A gearmotor is lowered into a tracked machine through an opening in its top plate, and stands a little proud of it. The opening needs a lid.

- The opening is 160 mm long, fore and aft, and runs 354 mm inboard from the side plate's inner face.
- The gearmotor's highest point is 19 mm above the plate, over the middle of the opening's length.
- M6 weld nuts wait under the plate, 95 mm ahead of and behind that middle, at 58 and 298 mm from the side plate.
- A post stands 371 mm inboard of the side plate.
- The lid keeps off rain, cuttings and fingers. The gearmotor is sealed, so the lid needn't be watertight.
- It must come off for service.
- 200 a year, for left and right alike.

Nothing loads this lid, so 2 mm S355 is enough, cut and folded at 200 a year without a tool of its own.

The section is a low hat. Its roof is 28 mm high, which leaves 7 mm between its underside and the gearmotor. The sides slope down to flat feet that start just outside the opening and take the four M6 screws. The slopes stiffen the sheet and shed water past the hole.

At the inboard end a flap folds down from the roof to the plate, 10 mm beyond the opening and 7 mm short of the post. The slopes and feet run on 6 mm past the opening and stop 2 mm short of the flap; if they ended with the opening, a slit 8 mm wide at either corner would let cuttings in. At either end of its bend the flap has an ear that rises to 1 mm below the roof's underside; without the ears a hole 4 mm high would stay there. The outboard end stays open and stops 2 mm from the side plate, which shields most of it; a flap there would only be one more bend.

The holes are symmetrical about the cover's middle, so the same piece, turned round, fits the other side.

The part in CadQuery (millimetres):

```python
"""Motor cover. z = 0 is the plate's top and x = 0 the middle of the opening's length; -y points inboard, and the side plate's inner face is at y = 178."""

import math
import cadquery as cq

BEND = 2  # inside radius of a bend, in thicknesses
CLEAR = {3: 3.4, 4: 4.5, 5: 5.5, 6: 6.6, 8: 9, 10: 11, 12: 13.5, 16: 17}
FRAME_Y = 412
FRAME_TOP = 405
BAY_HALF, BAY_Y, COVER_TOP, COVER_T = 80, 58, 433, 2
COVER_SCREWS = [(x, y) for x in (-BAY_HALF - 15, BAY_HALF + 15) for y in (-120, 120)]


def make_motor_cover():
    height, top, half = COVER_TOP - FRAME_TOP, 56, (FRAME_Y - BAY_Y - 2) / 2
    inner, outer = BEND * COVER_T, (BEND + 1) * COVER_T
    drop = height - outer

    # the bent sheet's section, with sharp corners; its slopes are at 45 degrees
    shift = COVER_T * math.tan(math.radians(22.5))
    upper = [(BAY_HALF + 25, COVER_T), (BAY_HALF + 2, COVER_T), (top, height)]
    lower = [(BAY_HALF + 25, 0), (BAY_HALF + 2 - shift, 0), (top - shift, height - COVER_T)]
    section = (
        upper
        + [(-x, z) for x, z in upper[::-1]]
        + [(-x, z) for x, z in lower]
        + lower[::-1]
    )
    part = cq.Workplane("XZ", origin=(0, half, 0)).polyline(section).close().extrude(2 * half + 6)

    def is_bend(edge):
        return abs(edge.Center().x) < BAY_HALF + 10

    part = (
        part.edges("|Y")
        .filter(lambda e: is_bend(e) and (e.Center().z < 1 or e.Center().z > height - 1))
        .fillet(outer)
    )
    part = (
        part.edges("|Y")
        .filter(lambda e: is_bend(e) and (abs(e.Center().z - COVER_T) < 0.1 or abs(e.Center().z - height + COVER_T) < 0.1))
        .fillet(inner)
    )

    # the slopes and feet run on, to 2 short of the flap
    part = part.cut(
        cq.Workplane("XY", origin=(0, -half - 6, height - 2 * COVER_T))
        .rect(2 * top - 12, 12)
        .extrude(3 * COVER_T)
    )

    # the inboard end
    y, s = -half - 4, math.sin(math.radians(45))
    bend = (
        cq.Workplane("YZ")
        .moveTo(-half, height)
        .lineTo(y, height)
        .threePointArc((y - outer * s, drop + outer * s), (y - outer, drop))
        .lineTo(y - inner, drop)
        .threePointArc((y - inner * s, drop + inner * s), (y, height - COVER_T))
        .lineTo(-half, height - COVER_T)
        .close()
        .extrude(top - 8, both=True)
    )
    # its ears close the corners beside the bend
    ear = [(top - 6, drop), (top - 6, drop + 3), (top - 1, drop + 3), (BAY_HALF, 0)]
    flap = (
        cq.Workplane("XZ", origin=(0, y - inner, 0))
        .polyline(ear + [(-x, z) for x, z in ear[::-1]])
        .close()
        .extrude(COVER_T)
    )
    part = part.union(bend).union(flap)

    screws = cq.Workplane("XY").pushPoints(COVER_SCREWS).circle(CLEAR[6] / 2).extrude(height, both=True)
    return part.cut(screws)


result = make_motor_cover()
```
